This dark front panel of a home camera carries two circuit boards and hides infrared lamps that must shine through it. Datum: the tower's axis; d is depth toward the front, x sideways, z height; mm.

- Housing wall: d = 59.4 to 62.5 at z = 140, its inside leaning 0.51 degrees outward from there, both going up and going down. Its notch is 33.6 wide, round below about z = 148, open upward to a lid at 241.
- Behind the wall, another part lies over z = 238.6; above z = 228, d under 57.2 is taken.
- Through the panel at x = 0: lens bezel 24.8 across (z 213), lamp 2.7 (197.5), sound (185.5), button 23.6 (153). Their flanges stop at d = 58.4.
- Boards: front faces at d = 41.6, screws (±15.5, 190 and 223.5); and d = 52, screws (0, 136.5 and 174).
- Frame posts: tops at z = 148, x = ±22.5, d = 51.5. All screws 2.2 x 6.5.
- 50 N push on the button's board.
- 50,000 a year.

The panel must look dark, pass infrared and hold screws, so it is moulded in a tinted polycarbonate.

It slides down the notch from above. The face lies at d = 60.6, about 2 mm behind the housing's front, with 0.3 mm of gap at each side. A flange 41 mm wide lies behind the wall, and its front leans with the wall's draft so that it bears flat above z = 140. Below that the wall leans away from it, by 0.2 mm at the flange's foot.

The plate is 2.2 mm thick. Posts of 4.5 mm reach back to both boards, so lens, lamp and button are placed from one piece. The sound hole is 1.5 mm and flares inward to 4.4 mm.

Two forks, 2.2 mm thick, reach back over the frame's posts. Their slots are open to the rear, so the panel can be pushed against the wall before the screws clamp it. Against a hard push on the button the forks hold by friction only, and may slip a little.

CAD program (FreeCAD, mm):

```python
"""Strip. Dark polycarbonate that passes infrared; it carries both front boards. Its front faces -Y: the depth d is -y."""

import math
import FreeCAD as App
import Part
from FreeCAD import Vector

DRAFT, LEAST_DRAFT = 1, 0.55
WALL = 2
SMALL_D = 2.2
SMALL_CLEAR = 2.4
SMALL_BOSS = 4.5
PC_PILOT = 1.9  # the mouth of the small screw's pilot in polycarbonate
WIDTH = 125
HALF = WIDTH / 2
WAIST_Z, WAIST_WALL, CORE_DRAFT = 140, 3.1, 0.51  # the wall is thickest where the two cores meet
INSIDE = HALF - WAIST_WALL
NOTCH_Z = 148
STRIP_FACE, STRIP_HALF, STRIP_BEVEL, STRIP_TOP = 60.6, 16.5, 0.3, 240.8
STRIP_INSIDE, STRIP_BACK, STRIP_FLANGE = 58.4, 57.3, 20.5
FORK_X, FORK_Z, FORK_T, FORK_AT, FORK_END, FORK_HALF = 22.5, 148, 2.2, 51.5, 48, 3.6  # two forks that screw it to the chassis
FORK_SCREWS = [(sx * FORK_X, -FORK_AT) for sx in (1, -1)]
LENS_Z = 213
BEZEL_D = 25
LAMP_Z, LAMP_D, MIC_Z, MIC_HOLE = 197.5, 2.8, 185.5, 1.5
BUTTON_Z = 153
BUTTON_D = 23.6
BUTTON_GAP = 0.3
HORN_D = 4.4
MAIN_FACE = 41.6
MAIN_SCREWS = [(x, z) for x in (-15.5, 15.5) for z in (190, 223.5)]
FRONT_FACE = 52
FRONT_SCREWS = [(0, 136.5), (0, 174)]
DECK_TOP = 240.6


def lean(height, draft=DRAFT):
    return abs(height) * math.tan(math.radians(draft))


def rectangle(width, height, x, z, d, inset=0):
    """A rectangle centred on x, z at the depth d."""
    w, h = width / 2 - inset, height / 2 - inset
    corners = [(-w, -h), (w, -h), (w, h), (-w, h), (-w, -h)]
    return Part.makePolygon([Vector(x + u, -d, z + v) for u, v in corners])


def u_shape(half, top, d, inset=0):
    half, top = half - inset, top - inset
    right, left = Vector(half, -d, NOTCH_Z), Vector(-half, -d, NOTCH_Z)
    sides = Part.makePolygon([right, Vector(half, -d, top), Vector(-half, -d, top), left])
    arc = Part.Arc(left, Vector(0, -d, NOTCH_Z - half), right).toShape()
    return Part.Wire(sides.Edges + [arc])


def drafted(outline, sizes, root, tip, draft=DRAFT):
    """Extrudes an outline from its root to its tip, narrowing by the draft."""
    wire = outline(*sizes, root)
    if not draft:
        return Part.Face(wire).extrude(Vector(0, root - tip, 0))
    return Part.makeLoft([wire, outline(*sizes, tip, lean(tip - root, draft))], True, True)


def pegs(places, root, tip, d, draft=DRAFT):
    """Round bosses, or the holes of core pins, d across at their tip."""
    height, along = abs(tip - root), Vector(0, root - tip, 0)
    shapes = []
    for x, z in places:
        base = Vector(x, -root, z)
        if draft:
            shapes.append(Part.makeCone(d / 2 + lean(height, draft), d / 2, height, base, along))
        else:
            shapes.append(Part.makeCylinder(d / 2, height, base, along))
    return shapes


def pilots(places, mouth, floor, d):
    """Holes for thread-forming screws, with a lead-in."""
    return pegs(places, mouth, floor, d, LEAST_DRAFT) + pegs(places, mouth, mouth + math.copysign(0.5, floor - mouth), d, 40)


root, tip = STRIP_HALF - WALL, FORK_X + FORK_HALF
forks = [(tip - root, FORK_T, side * (root + tip) / 2, FORK_Z + FORK_T / 2) for side in (-1, 1)]

# the flange lies on the shell's drafted wall
strip = drafted(u_shape, (STRIP_FLANGE, DECK_TOP - WALL - 0.1), STRIP_BACK, HALF, 0)
strip = strip.multiFuse([drafted(rectangle, fork, STRIP_BACK, HALF, 0) for fork in forks]).removeSplitter()
low, high = WAIST_Z - 30, WAIST_Z + 120
wall = Part.makePolygon([
    Vector(-40, 0.05 - INSIDE + lean(low - WAIST_Z, CORE_DRAFT), low),
    Vector(-40, 0.05 - INSIDE - lean(high - WAIST_Z, CORE_DRAFT), high),
    Vector(-40, -HALF - 10, high),
    Vector(-40, -HALF - 10, low),
    Vector(-40, 0.05 - INSIDE + lean(low - WAIST_Z, CORE_DRAFT), low),
])
strip = strip.cut(Part.Face(wall).extrude(Vector(80, 0, 0)))

body = drafted(u_shape, (STRIP_HALF, STRIP_TOP), STRIP_BACK, STRIP_FACE)
body = body.makeChamfer(STRIP_BEVEL, [e for e in body.Edges if abs(e.CenterOfMass.y + STRIP_FACE) < 0.001])
strip = strip.fuse(body).removeSplitter()
strip = strip.cut(drafted(u_shape, (STRIP_HALF - WALL, STRIP_TOP - WALL - 0.4), STRIP_BACK, STRIP_INSIDE, 3))

for fork, (x, _) in zip(forks[::-1], FORK_SCREWS):  # their slots let it be pushed against the wall before the screws clamp it
    strip = strip.fuse(drafted(rectangle, fork, STRIP_BACK, FORK_END, LEAST_DRAFT)).removeSplitter()
    slot = (SMALL_CLEAR + 0.1, 2 * FORK_T, x, FORK_Z + FORK_T / 2)
    strip = strip.cut(drafted(rectangle, slot, FORK_END, FORK_AT + SMALL_D, LEAST_DRAFT))

for places, face in ((MAIN_SCREWS, MAIN_FACE), (FRONT_SCREWS, FRONT_FACE)):  # board posts
    strip = strip.multiFuse(pegs(places, STRIP_INSIDE, face, SMALL_BOSS, LEAST_DRAFT)).removeSplitter()
    for hole in pilots(places, face, STRIP_INSIDE - 0.4, PC_PILOT - 2 * lean(STRIP_INSIDE - face, LEAST_DRAFT)):
        strip = strip.cut(hole)

holes = []
for z, d in ((LENS_Z, BEZEL_D), (LAMP_Z, LAMP_D), (MIC_Z, MIC_HOLE), (BUTTON_Z, BUTTON_D + 2 * BUTTON_GAP)):
    holes += pegs([(0, z)], STRIP_FACE, STRIP_INSIDE, d, 0)
holes += pegs([(0, MIC_Z)], STRIP_INSIDE, STRIP_INSIDE + (HORN_D - MIC_HOLE) / 2, MIC_HOLE, 45)
holes += pegs([(0, BUTTON_Z)], STRIP_FACE, STRIP_FACE - 0.4, BUTTON_D + 2 * BUTTON_GAP, 45)
for hole in holes:
    strip = strip.cut(hole)

result = strip.removeSplitter()
Part.show(result)
```
